When a vacuum pump stops, a disc in its inlet must shut by itself, to keep oil and air out of the user's vacuum line.

- Datum: the downward-facing end of the port, with a 50 mm bore and a 57.5 mm outside diameter. Two lugs 8 mm wide, flush with that end, reach into the bore and leave 39 mm between them.
- A bonded rubber ring of 46 x 55 x 1.5 mm, weighing 2 g, seals against it.
- Below stands an aluminium guide post, its top 19 mm under the datum, with an upright 8 mm bore that takes a stem down to 51 mm, where a 4 mm side hole vents it.
- A spring of 5 mm outside diameter stands in that bore, its foot 63 mm under the datum. At 44 mm length it pushes up with 0.22 N.
- The disc should open at about 0.2 mbar and then pass nearly the port's full area.
- Shut, it carries 1 bar from below.
- Gas is damp and oily.
- 400 a year.

Weight decides this part, because the spring lifts only 0.22 N. Turned from aluminium 6061, the disc weighs 17 g, or 19 g with its rubber ring. That leaves 0.22 - 0.019 x 9.8 = 0.034 N to shut it, and it opens at 0.034 N / 1,960 mm² = 0.17 mbar. In steel it would weigh 49 g and hang open.

The plate is 55 mm across and 1.5 mm thick. Under 1 bar it sees at most 1.24 x 0.1 x 25² / 1.5² = 34 N/mm². A raised pilot, 46 mm across and 0.7 mm high, centres the ring and stays below its face.

The 4 mm hub meets the guide post after 12 mm. The gap is then π x 50 x 12 = 1,885 mm², 96% of the 50 mm bore.

The stem is 7.86 mm thick and 30 mm long, so 18 mm stay guided when shut. Its end is bored 5.5 x 18 mm, which takes the spring's upper end and leaves it 44 mm long. Stem and guide are both bare aluminium, so a trial must show that they don't gall.

The part in build123d (millimetres):

```python
"""Inlet disc. Non-return disc with a pilot for its facing, a stop hub and a hollow stem for the spring.
Origin in the middle of the plate's underside, 3 mm under the brief's datum when shut; z points up"""

from build123d import *

DISC_D = 55
DISC_T = 1.5
DISC_HUB_D = 13
DISC_HUB_L = 4
STEM_D = 8
STEM_L = 30
FACING_BORE = 46
FACING_PILOT = 0.7
SPRING_POCKET_D = 5.5
STEM_BORE_L = 18
Z = Vector(0, 0, 1)
UP = (Align.CENTER, Align.CENTER, Align.MIN)
CUT = Mode.SUBTRACT


def facing(point, way, x_dir=None):
    """The place at a point whose z points along way."""
    return Plane(origin=point, x_dir=x_dir, z_dir=way).location


def bosses(points, way, d, length, mode=Mode.ADD):
    with Locations(*[facing(p, way) for p in points]):
        Cylinder(d / 2, length, align=UP, mode=mode)


def holes(points, way, d, depth):
    bosses(points, way, d, depth, CUT)


def figure(*corners):
    """A polygon; a third number at a corner is its radius."""
    with BuildSketch() as outline:
        Polygon(*[c[:2] for c in corners], align=None)
        for u, v, r in [c for c in corners if len(c) == 3]:
            fillet(outline.vertices().sort_by_distance((u, v, 0))[0], r)
    return outline.sketch


def turned(*corners, at=(0, 0, 0), mode=Mode.ADD):
    """Revolves (radius, z) corners about an upright axis."""
    revolve(Pos(at) * (Plane.XZ * figure(*corners)), Axis(at, Z), mode=mode)


STEM_R = STEM_D / 2 - 0.07
DISC_STEM = [(STEM_R - 0.5, -DISC_HUB_L - STEM_L), (STEM_R, 1 - DISC_HUB_L - STEM_L), (STEM_R, -DISC_HUB_L), (DISC_HUB_D / 2, -DISC_HUB_L),
             (DISC_HUB_D / 2, 0), (DISC_D / 2, 0)]
DISC_FACE = [(FACING_BORE / 2, DISC_T + FACING_PILOT), (FACING_BORE / 2, DISC_T), (DISC_D / 2, DISC_T)]

with BuildPart() as part:
    turned((0, -DISC_HUB_L - STEM_L), *DISC_STEM, *reversed(DISC_FACE), (0, DISC_T + FACING_PILOT))
    holes([(0, 0, -DISC_HUB_L - STEM_L)], Z, SPRING_POCKET_D, STEM_BORE_L)

result = part.part
```
